Fixed base of a turning die holder on a punch press. Heights are from the turret face, radii from the turning axis; 270° points to the turret's centre.
- Turret: open inside 102 mm diameter. M10 bolts rise on a 128 mm circle at 45, 135, 225, 270 and 315°; any two carry 13 mm sleeves, 4.5 mm proud.
- Bronze bush, 101.08 outside, 96 bore, heights 6.53 to 13: held here and stopped upward. A 100 mm ring turns below it.
- Thrust washer, 96.1 to 110 mm, runs at height 16 with 147 kN.
- Seal lip runs at height 13, 115 to 123 mm across.
- Lock wedge at 240°, radius 47 to 51: 5.12 wide at its foot, height 13.5, widening 7° a side.
- M6 grease nipple, standing 10.5 mm out on the 90° side, feeds a washer groove at 90°, radius 49.4 to 54.
- Room: planes 62 mm either side, closing by 18° toward 270°; 75 mm inward, 80 outward.
- 300 a year.

The washer runs 3 mm above the seal, so the flange is a 13 mm plate with a raised hub, 111 mm across. It is turned from toughened 42CrMo4 bar, milled and drilled, then nitrided and ground, which gives the bronze a hard partner.

The hub reaches inward to a 96.4 mm bore. This leaves a 3 mm lip over the bush's end, and the bush presses up against it in a 101 mm seat.

The lock's tapered slot crosses only the hub, with its floor at 13 mm, so the bush stays whole. The wedge keeps 0.5 mm below it for wear. A scallop under the slot drains old grease.

Any two bolts may carry sleeves, so all five holes get 13 mm seats, 5 mm deep. The side flats stand at 61.7 mm, with a 0.2 mm edge break, because the seal's lip reaches radius 61.5. That carries the lip's full width there, stays 0.3 mm inside the room and leaves 3.4 mm beside the seats. Flats at 59 mm with a 0.5 mm break would end the face at 58.5 mm, so the lip would hang 3 mm over the edge on both sides and could leak and wear there. Open M10 holes would break the same track: with 0.2 mm chamfers they would begin at radius 58.8, and the lip would cross a gap 2.7 mm wide at each. So each hole is counterbored from above, 12 mm across and 1 mm deep, and closed with a steel disc, glued in after nitriding and ground flush. That leaves 7 mm of thread, and the bolts must end below the discs, less than 12 mm above the turret face.

A straight 3 mm drilling from the nipple meets a 2 mm riser to the washer.

The model, in FreeCAD, shows the flange without its five discs:

```python
"""Flange."""

import FreeCAD as App
import Part
from FreeCAD import Vector
from math import cos, radians, sin, tan

FLANGE_D, FLANGE_T = 145, 13
SIDE_FLAT, SIDE_ANGLE, END_FLAT = 61.7, 9, 67.5  # the side flats leave the seal's lip its full width
SOLE_D, SOLE_RISE = 132, 2.5
BOLT_CIRCLE, BOLT_ANGLES = 128, (45, 135, 225, 270, 315)
BOLT_D = 10  # thread
DISC_D, DISC_DEEP = 12, 1  # seat of the steel disc that closes each bolt hole under the seal's lip
SLEEVE_SEAT_D, SLEEVE_SEAT_DEEP = 13, 5
RING_ROOM_D = 101
HUB_D, HUB_Z, LIP_BORE = 111, 16, 96.4  # raised thrust face under the seal, with a lip over the bush
NIPPLE_D, NIPPLE_L, NIPPLE_Z = 6, 5.5, 6.5
NIPPLE_TAP, NIPPLE_DRILL = 7.5, 9.5
GREASE_D, GREASE_DEEP = 3, 15  # grease way in line with the nipple
FEED_D, FEED_Y, FEED_DEEP = 2, 53, 9.5  # its only outlet, up to the thrust washer
LOCK_R = 46
LOCK_ANGLE = 240
SCALLOP_D = 11.2
WEDGE_W, WEDGE_ANGLE, WEDGE_LEAD = 5, 7, 0.3  # lock seat: width at its floor, taper a side, lead-in
EDGE, BREAK, LEAD, ROOT_R = 0.5, 0.2, 1, 0.5  # edge break, the same at running faces, lead-in, inside corner
TAP_DRILL = {4: 3.3, 6: 5, 10: 8.5, 12: 10.2}


def polar(radius, angle):
    return radius * cos(radians(angle)), radius * sin(radians(angle))


FLATS = [(SIDE_FLAT, -SIDE_ANGLE, BREAK), (END_FLAT, 90, EDGE), (SIDE_FLAT, 180 + SIDE_ANGLE, BREAK)]  # distance, angle, edge break
BOLTS_AT = [polar(BOLT_CIRCLE / 2, a) for a in BOLT_ANGLES]
LOCK_AT = polar(LOCK_R, LOCK_ANGLE)


def facing_back(x, y, z):
    """A place whose z axis points to the grease nipple's side."""
    return App.Placement(Vector(x, y, z), App.Rotation(Vector(1, 0, 0), -90))


def facing_down(x, y, z):
    return App.Placement(Vector(x, y, z), App.Rotation(Vector(1, 0, 0), 180))


def polygon(points):
    return Part.Face(Part.makePolygon(points + points[:1]))


def turned(*points):
    """A solid of revolution round the z axis from (radius, height) points."""
    profile = polygon([Vector(r, 0, z) for r, z in points])
    return profile.revolve(Vector(0, 0, 0), Vector(0, 0, 1), 360)


def blind_hole(d, deep, drill_d, drill_deep):
    """A tapped or reamed hole down from z = 0, with its pilot and the drill's point."""
    point = drill_d / 2 / tan(radians(59))
    return turned((0, 0), (0, -drill_deep - point), (drill_d / 2, -drill_deep), (drill_d / 2, -deep), (d / 2, -deep), (d / 2, 0))


def chamfered_hole(d, deep, edge):
    """A flat-bottomed hole down from z = 0, with a 45 degree chamfer at its mouth."""
    return turned((0, 0), (0, -deep), (d / 2, -deep), (d / 2, -edge), (d / 2 + edge, 0))


def rims(part, *circles):
    """The edges round the axis with these (diameter, height)."""
    return [e for e in part.Edges if isinstance(e.Curve, Part.Circle)
            and any(abs(e.Curve.Radius - d / 2) + abs(e.Curve.Center.z - z) < 0.001 for d, z in circles)]


def wedge_width(z):
    return WEDGE_W + 2 * (z - FLANGE_T) * tan(radians(WEDGE_ANGLE))


nipple_hole = blind_hole(NIPPLE_D, NIPPLE_TAP, TAP_DRILL[NIPPLE_D], NIPPLE_DRILL)
grease_way = blind_hole(NIPPLE_D, NIPPLE_L, GREASE_D, GREASE_DEEP)

flange = turned((RING_ROOM_D / 2, 0), (SOLE_D / 2, 0), (FLANGE_D / 2, SOLE_RISE), (FLANGE_D / 2, FLANGE_T), (HUB_D / 2, FLANGE_T),
                (HUB_D / 2, HUB_Z), (LIP_BORE / 2, HUB_Z), (LIP_BORE / 2, FLANGE_T), (RING_ROOM_D / 2, FLANGE_T))
flange = flange.makeChamfer(LEAD, rims(flange, (RING_ROOM_D, 0)))
flange = flange.makeChamfer(EDGE, rims(flange, (FLANGE_D, FLANGE_T), (HUB_D, HUB_Z)))
flange = flange.makeChamfer(BREAK, rims(flange, (LIP_BORE, HUB_Z)))
flange = flange.makeFillet(ROOT_R, rims(flange, (RING_ROOM_D, FLANGE_T), (HUB_D, FLANGE_T)))

for distance, angle, edge in FLATS:
    outline = [(distance, 0), (FLANGE_D, 0), (FLANGE_D, FLANGE_T), (distance - edge, FLANGE_T), (distance, FLANGE_T - edge)]
    waste = polygon([Vector(x, -FLANGE_D / 2, z) for x, z in outline]).extrude(Vector(0, FLANGE_D, 0))
    flange = flange.cut(waste.rotated(Vector(0, 0, 0), Vector(0, 0, 1), angle))

# M10 for the turret's bolts, which come from below, two of them through locating sleeves
thread_top = FLANGE_T - DISC_DEEP
bolt_hole = chamfered_hole(BOLT_D, thread_top, BREAK)
disc_seat = Part.makeCylinder(DISC_D / 2, DISC_DEEP)  # no chamfer, as the seal's lip sweeps over the disc, glued in and ground flush
sleeve_seat = chamfered_hole(SLEEVE_SEAT_D, SLEEVE_SEAT_DEEP, EDGE)
for x, y in BOLTS_AT:
    flange = flange.cut(disc_seat.translated(Vector(x, y, thread_top)))
    flange = flange.cut(bolt_hole.translated(Vector(x, y, thread_top)))
    flange = flange.cut(sleeve_seat.transformed(facing_down(x, y, 0).toMatrix()))

# the lock's tapered seat, across the hub and above the bush
lead_z = HUB_Z - WEDGE_LEAD / (1 - tan(radians(WEDGE_ANGLE)))  # where the 45 degree lead-in meets the taper
half = [(WEDGE_W / 2, FLANGE_T), (wedge_width(lead_z) / 2, lead_z), (wedge_width(HUB_Z) / 2 + WEDGE_LEAD, HUB_Z)]
outline = half + [(-y, z) for y, z in reversed(half)]
lock_seat = polygon([Vector(0, y, z) for y, z in outline]).extrude(Vector(HUB_D, 0, 0))
flange = flange.cut(lock_seat.rotated(Vector(0, 0, 0), Vector(0, 0, 1), LOCK_ANGLE))

# old grease drains from the seat
flange = flange.cut(Part.makeCylinder(SCALLOP_D / 2, FLANGE_T, Vector(*LOCK_AT, 0)))

for hole in (nipple_hole, grease_way):
    flange = flange.cut(hole.transformed(facing_back(0, END_FLAT, NIPPLE_Z).toMatrix()))
flange = flange.cut(chamfered_hole(FEED_D, FEED_DEEP, BREAK).translated(Vector(0, FEED_Y, HUB_Z)))

result = flange.removeSplitter()
Part.show(result)
```
